Operating panel of a floor robot. Datum: middle of the panel's front edge, 0.6 behind that of its recess in the hood; distances run rearward and sideways.
- Recess: 226 by 431, 3 deep, corner radii 34 in front and 10 behind, with a ledge about 10 wide at the sides; behind, over the middle 252, only 1 of it is left.
- Four 4.2 mm thread-forming screws come from below at 23 and 208, ±194. Their landings are 14 below the surface.
- Touchscreen, centred at 101: bezel 156 by 250, body 143 by 237.
- At 146: emergency stop (22 mm) left, key switch (22 mm) right. At 59: push button (16 mm) left, aerial (8 mm) right. All at 172 sideways.
- A folded grip bar starts at 232; a hand must get hold of it from the front.
- Steel sheet lies 24 below the surface, with openings under the screen and the four controls.
- Load: a slap of 100 N on the stop button.
- 1,000 a year.

People hit this panel, so I mould it in PC-ABS, which is tougher than plain ABS, as a 3 mm plate that fills the recess flush.

The hand needs room ahead of the grip bar. I sink a pocket of 32 by 240 there, wide enough for a whole hand. It is 19 deep: with its 3 mm floor that makes 22, and the steel sheet is at 24. Its sides slope, which suits fingers and mould alike.

The screen's opening is 144 by 238, half a millimetre clear of its body, and leaves 6 all round for the bezel to be glued on. The four controls have 0.3 clearance. The stop button stands 43 from the plate's edge, so the ledge that takes a slap is only 33 away.

Four bosses reach down to the landings, so no screw shows. Inside corners are rounded, and the gate is on the front edge.

CAD program (CadQuery, mm):

```python
"""Console plate. Its upper face is z = 0; x runs rearward from 31 behind the front edge, y to the right from the middle."""

import cadquery as cq

SIDES = (-1, 1)  # left, right
WALL = 3
COVE_R, ROOT_R = WALL / 2, WALL / 4  # inside corners between walls and at the roots of ribs and bosses are rounded
PLATE_U = (-31, 194)
PLATE_HALF = 215
SCREEN_U, SCREEN_SIZE, POCKET_U, POCKET_SIZE, POCKET_DEPTH = 70, (156, 250), 173, (32, 240), 19
SWITCH_Y, BUTTON_U, STOP_U = 172, 28, 115
BOSS_D = 9
PILOT_D = 3.5
PLATE_BOSSES = [(u, side * 194) for side in SIDES for u in (-8, 177)]
CUP_DEPTH = 14


def pocket_outline(height, inset):
    return (
        cq.Sketch()
        .rect(POCKET_SIZE[0] - 2 * inset, POCKET_SIZE[1] - 2 * inset)
        .vertices()
        .fillet(5 - inset)
        .moved(cq.Location(cq.Vector(0, 0, height)))
    )


def pocket(depth):
    return (
        cq.Workplane("XY", origin=(POCKET_U, 0, 0))
        .placeSketch(
            pocket_outline(-POCKET_DEPTH - depth, 3 - depth),
            pocket_outline(-depth / 2, -depth),
        )
        .loft(ruled=True)
    )


def pocket_edges(height):
    """The edges around the pocket at a height, without those of the plate's rim."""
    half = POCKET_SIZE[1] / 2 + 5
    return cq.selectors.BoxSelector(
        (POCKET_U - 20, -half, height - 0.1), (POCKET_U + 20, half, height + 0.1)
    )


CONSOLE_HOLES = {"Stop button": ((STOP_U, -SWITCH_Y), 22), "Key switch": ((STOP_U, SWITCH_Y), 22), "Power button": ((BUTTON_U, -SWITCH_Y), 16), "Antenna": ((BUTTON_U, SWITCH_Y), 8)}

plate = (
    cq.Workplane("XY", origin=(PLATE_U[0], 0, -WALL))
    .box(PLATE_U[1] - PLATE_U[0], 2 * PLATE_HALF, WALL, centered=(False, True, False))
    .edges("|Z and <X")
    .fillet(34)
    .edges("|Z and >X")
    .fillet(10)
)

# finger pocket ahead of the grip bar
plate = (
    plate.union(pocket(WALL))
    .cut(pocket(0))
    .edges(pocket_edges(-WALL) + pocket_edges(-POCKET_DEPTH))
    .fillet(COVE_R)
)

# drafted screw bosses
tips = cq.Workplane("XY", origin=(0, 0, -CUP_DEPTH)).pushPoints(PLATE_BOSSES)
bosses = tips.circle(BOSS_D / 2).extrude(CUP_DEPTH - WALL, taper=-0.6)
plate = (
    plate.union(bosses)
    .edges("%CIRCLE")
    .filter(lambda e: abs(e.Center().z + WALL) < 0.01 and e.radius() < BOSS_D / 2 + 1)
    .fillet(ROOT_R)
)
pilots = (
    cq.Workplane("XY", origin=(0, 0, -CUP_DEPTH))
    .pushPoints(PLATE_BOSSES)
    .circle(PILOT_D / 2)
    .extrude(CUP_DEPTH - WALL, taper=0.6)
)
plate = plate.cut(pilots)

screen = (
    cq.Workplane("XY", origin=(SCREEN_U, 0, -WALL))
    .box(SCREEN_SIZE[0] - 12, SCREEN_SIZE[1] - 12, WALL, centered=(True, True, False))
    .edges("|Z")
    .fillet(2)
)
plate = plate.cut(screen)

for at, d in CONSOLE_HOLES.values():
    plate = plate.cut(
        cq.Workplane("XY", origin=(at[0], at[1], -WALL)).circle((d + 0.3) / 2).extrude(WALL)
    )

result = plate
```
